The outer of two sliding doors hangs on two of these; 40,000 a year. It must reach over the inner door to a roller behind it. Datum: the outer door's upper rear edge, y rearward, z up.

On the door are six Euro screws (6.3 mm, heads 11 × 2) at x ±52, z -28 and -112, and x ±20, z -112. At x 0, z -112 a 10 mm eccentric with 2 mm throw sets the door ±2 mm in height, before the screws clamp it. The inner door and its gear pass through y 11 to 64, up to z 0; keep 4 mm clear.

The roller's axle (z -29) and a guard stud (z -63) are riveted to a face at y 80, flush in front. Their shanks are 7.95 mm, the heads 12 mm at 90 degrees. That leg has room from y 72 to 84, down to z -77.

The roller, at y 91.5, carries 220 N, and 990 N in a slam.

The load sits 89 mm behind the door leg's middle, so the bend above the door governs. In a slam it sees 990 × 89 = 88 Nm. A strip 64 × 5 mm has 267 mm³, which gives 330 MPa where it is straight: too much for S235, within S355. The tight bend raises this to about 380 MPa on its inner face, so there even S355 yields skin-deep in a slam; the whole section gives way only at 400 mm³ × 355 MPa = 142 Nm. A thicker strip would eat the 4 mm of air, since 5 mm of steel and 2 mm of screw head already reach y 7.

It is one strip, blanked, pierced and bent in a die to 10 mm inner radius, then zinc plated. The bridge's underside is at z 7, clear of the inner door. The roller leg ends at z -75.

On the door the leg widens to 128 mm, to take in the outer screws, whose wide spread resists the twist of a knock on the stop. Their slots stand upright, with ±2 mm of travel. The eccentric's slot lies flat, so that turning it moves the door only up or down.

The model, in FreeCAD:

```python
"""Outer hanger."""

import FreeCAD as App
import Part
from FreeCAD import Vector

HEIGHT = 2095
EURO_SLOT = 6.5
DOOR_Y = [-8, -47]
TRACK_Y = [8.5, 44.5]
TRACK_FLOOR = 6
TRACK_LIP = 8
AXLE_Z = 2066
TYRE_R = 13
BEARING_W = 6
GUTTER_Z = AXLE_Z - TYRE_R
HANGER_W, HANGER_TOP = 64, 12  # top: from the door's upper edge
HANGER_T, HANGER_R, HANGER_CORNER, HANGER_LEG = 5, 10, 5, 128
WING_W, WING_TOP = 128, -12  # the door leg is this wide from here down, against the twist of a knock on the stop
AXLE_HOLE = 8.1
COLLAR_D = 11
RIVET_D = 12
COLLAR_L = TRACK_Y[0] - BEARING_W / 2 - DOOR_Y[0] - HANGER_T
LEG_Y = [y - BEARING_W / 2 - COLLAR_L for y in TRACK_Y]  # the face that carries roller and guard
GUARD_GAP = 1.5
GUARD_Z = GUTTER_Z - TRACK_FLOOR - TRACK_LIP - GUARD_GAP - COLLAR_D / 2
LEG_END = GUARD_Z - 12
ADJUST, ADJUSTER_Z = 2, -112  # up and down; lower than the wardrobe's top board, where a key reaches it from inside
ECCENTRIC_D = 10
ECCENTRIC_PLAY = 0.2
HANGER_SCREWS = [(s * x, z) for s in (-1, 1) for x, z in ((52, -28), (52, ADJUSTER_Z), (20, ADJUSTER_Z))]

X, Y = Vector(1, 0, 0), Vector(0, 1, 0)


def hanger_outline():
    """The strip's side view (y, z), before bending radii; the origin is on the outer door's upper rear edge."""
    t, leg, end = HANGER_T, LEG_Y[1] - DOOR_Y[1], LEG_END - HEIGHT
    return [(0, -HANGER_LEG), (0, HANGER_TOP), (leg, HANGER_TOP), (leg, end),
            (leg - t, end), (leg - t, HANGER_TOP - t), (t, HANGER_TOP - t), (t, -HANGER_LEG)]


def wing_edge():
    """The edge (x, z) of the outer hanger's wide door leg, from the bend downward."""
    c, x = HANGER_CORNER, WING_W / 2
    return [(HANGER_W / 2, WING_TOP + c), (HANGER_W / 2 + c, WING_TOP), (x - c, WING_TOP), (x, WING_TOP - c),
            (x, c - HANGER_LEG), (x - c, -HANGER_LEG)]


def prism(points, direction):
    """The closed polygon through the points, extruded."""
    return Part.Face(Part.makePolygon(points + points[:1])).extrude(direction)


def edges_at(shape, direction, z):
    """The straight edges along the direction at height z."""
    return [e for e in shape.Edges
            if isinstance(e.Curve, Part.Line)
            and abs(e.tangentAt(e.FirstParameter).dot(direction)) > 0.999
            and abs(e.CenterOfMass.z - z) < 1e-4]


def slot(length, width):
    """A cutter through the door leg for a slot along x, centred on the origin."""
    r, s = width / 2, (length - width) / 2
    outline = [
        Part.Arc(Vector(s, 0, r), Vector(s + r, 0, 0), Vector(s, 0, -r)),
        Part.LineSegment(Vector(s, 0, -r), Vector(-s, 0, -r)),
        Part.Arc(Vector(-s, 0, -r), Vector(-s - r, 0, 0), Vector(-s, 0, r)),
        Part.LineSegment(Vector(-s, 0, r), Vector(s, 0, r)),
    ]
    return Part.Face(Part.Wire([c.toShape() for c in outline])).extrude(Y * HANGER_T)


# The bent strip, with clipped corners on the roller leg
strap = prism([Vector(-HANGER_W / 2, y, z) for y, z in hanger_outline()], X * HANGER_W)
strap = strap.makeFillet(HANGER_R, edges_at(strap, X, HANGER_TOP - HANGER_T))
strap = strap.makeFillet(HANGER_R + HANGER_T, edges_at(strap, X, HANGER_TOP))
strap = strap.makeChamfer(HANGER_CORNER, edges_at(strap, Y, LEG_END - HEIGHT))

# The wide door leg
wing_outline = [(-x, z) for x, z in wing_edge()] + wing_edge()[::-1]
wing = prism([Vector(x, 0, z) for x, z in wing_outline], Y * HANGER_T)

hanger = strap.fuse(wing).removeSplitter()

# Upright slots for the screws, and a lying one for the eccentric
screw_slot = slot(2 * ADJUST + EURO_SLOT, EURO_SLOT).rotated(Vector(0, 0, 0), Y, 90)
for x, z in HANGER_SCREWS:
    hanger = hanger.cut(screw_slot.translated(Vector(x, 0, z)))
eccentric_slot = slot(2 * ADJUST + ECCENTRIC_D + ECCENTRIC_PLAY, ECCENTRIC_D + ECCENTRIC_PLAY)
hanger = hanger.cut(eccentric_slot.translated(Vector(0, 0, ADJUSTER_Z)))

# The countersunk holes for axle and guard
for z in (AXLE_Z, GUARD_Z):
    centre = Vector(0, LEG_Y[1] - DOOR_Y[1] - HANGER_T, z - HEIGHT)
    hanger = hanger.cut(Part.makeCylinder(AXLE_HOLE / 2, HANGER_T, centre, Y))
    hanger = hanger.cut(Part.makeCone(RIVET_D / 2, 0, RIVET_D / 2, centre, Y))

result = hanger
Part.show(result)
```
